Each side of the robot's chest has a servo that tilts the neck through a crank. I need its mount: one design for both sides, 40 a year.

Datum is the servo's axis in the plane under its ears: x up on the left side and down on the right, y back, z towards the chest's middle. A flat plate stands at z −30, with M3 threads at x ±17, y 9 and 33. Two M3 screw heads, 5.5 mm across and 3 mm high, stand on it at x 2, y 0 and 42 on the left side and mirrored in x on the right. The servo is 20 mm wide and runs from y −10.1 to 30.3. It reaches 26.7 mm below its ears, and its four ear holes are at x ±5, y −14.7 and 34.9. Its lead leaves at the front end, at x 0, z −12.

The crank's rod pulls or pushes along x with up to 120 N at z 26. An arm cable passes through the plate at x −19, y 21 on the left side and mirrored in x on the right; its rubber bush is 10.8 mm across. It is hidden inside the chest.

The rod pulls 56 mm away from the plate, so the mount must resist tipping. The four plate screws stand 34 mm apart in that direction: 120×56/34/2 = 99 N on each, which a 3 mm PA12 flange carries.

A box surrounds the servo with 0.3 mm of play and 2.7 mm side walls. A 2.3 mm floor closes it behind over about two thirds of its length. It stops short of the screw head at y 0, which ends 0.3 mm under the servo. The ears rest on its rim, where tapping screws go into 8 mm deep pilots. A 5 mm wide slot at the front, open to the rim and 14.5 mm deep, lets the lead out. With a closed hole the servo couldn't go in: on the way down its lead would have to pass between case and wall, where there is at most 0.6 mm. The slot leaves 1.35 mm beside each front pilot.

The arm cable would meet the flange, so the flange has a 12 mm wide notch there. A second notch on the opposite edge makes the piece symmetrical, and one design fits left and right. Laser sintering forms the deep, square-cornered pocket directly. The mount is out of sight, so it stays unpainted.

CAD program (FreeCAD, mm):

```python
"""Neck servo mount."""

import FreeCAD as App
import Part
from FreeCAD import Vector

Z = Vector(0, 0, 1)
PLAY = 0.3  # around the servo
METRIC = {2: (0.4, 2.4, 3.8), 3: (0.5, 3.4, 5.5), 4: (0.7, 4.5, 7), 5: (0.8, 5.5, 8.5), 6: (1, 6.6, 10)}
PILOT = {2.2: 1.7, 2.9: 2.3}  # tapping screws in PA12
STANDARD_SERVO = dict(length=40.4, width=20, near=10.1, down=26.7, pitch=49.5, across=10)
SIDE_PLATE = (78, 84)  # the plate's two faces, out from the chest's middle
NECK_SERVO = (48, -5, 19)  # the datum's place in the chest: out from the middle, back, up
NECK_BRACKET_SCREWS = [(y, NECK_SERVO[2] + z) for y in (4, 28) for z in (-17, 17)]


def block(x0, x1, y0, y1, z0, z1):
    return Part.makeBox(abs(x1 - x0), abs(y1 - y0), abs(z1 - z0), Vector(min(x0, x1), min(y0, y1), min(z0, z1)))


def clearance(mouths, along, size, depth):
    return [Part.makeCylinder(METRIC[size][1] / 2, depth, p, along) for p in mouths]


def pilots(mouths, along, size=2.9, depth=9):
    return [Part.makeCylinder(PILOT[size] / 2, depth, p, along) for p in mouths]


def ear_holes(servo, z=0):
    middle = servo["length"] / 2 - servo["near"]
    return [
        Vector(x, middle + y, z)
        for x in (-servo["across"] / 2, servo["across"] / 2)
        for y in (-servo["pitch"] / 2, servo["pitch"] / 2)
    ]


def servo_seat(servo, size, depth=8):
    half = servo["width"] / 2 + PLAY
    pocket = block(-half, half, -servo["near"] - PLAY, servo["length"] - servo["near"] + PLAY, -servo["down"] - 1, 1)
    return [pocket] + pilots(ear_holes(servo), Vector(0, 0, -1), size, depth)


depth = SIDE_PLATE[0] - NECK_SERVO[0]
mount = block(-13, 13, -19, 39, 4 - depth, 0).multiFuse([
    block(-21, 21, 4.5, 37.5, -depth, 3 - depth),
    block(-13, 13, 4.5, 37.5, -depth, 5 - depth),
])

cuts = [block(s * 13.5, s * 22, 15, 27, -depth, 4 - depth) for s in (-1, 1)]  # way of the arm's cable
cuts += servo_seat(STANDARD_SERVO, 2.9)
cuts.append(block(-2.5, 2.5, -20, 0, -14.5, 1))  # way of the servo's lead, open to the rim so that the servo can go in
cuts += clearance([Vector(z - NECK_SERVO[2], y - NECK_SERVO[1], -depth) for y, z in NECK_BRACKET_SCREWS], Z, 3, 3)
for tool in cuts:
    mount = mount.cut(tool)

result = mount.removeSplitter()
Part.show(result)
```
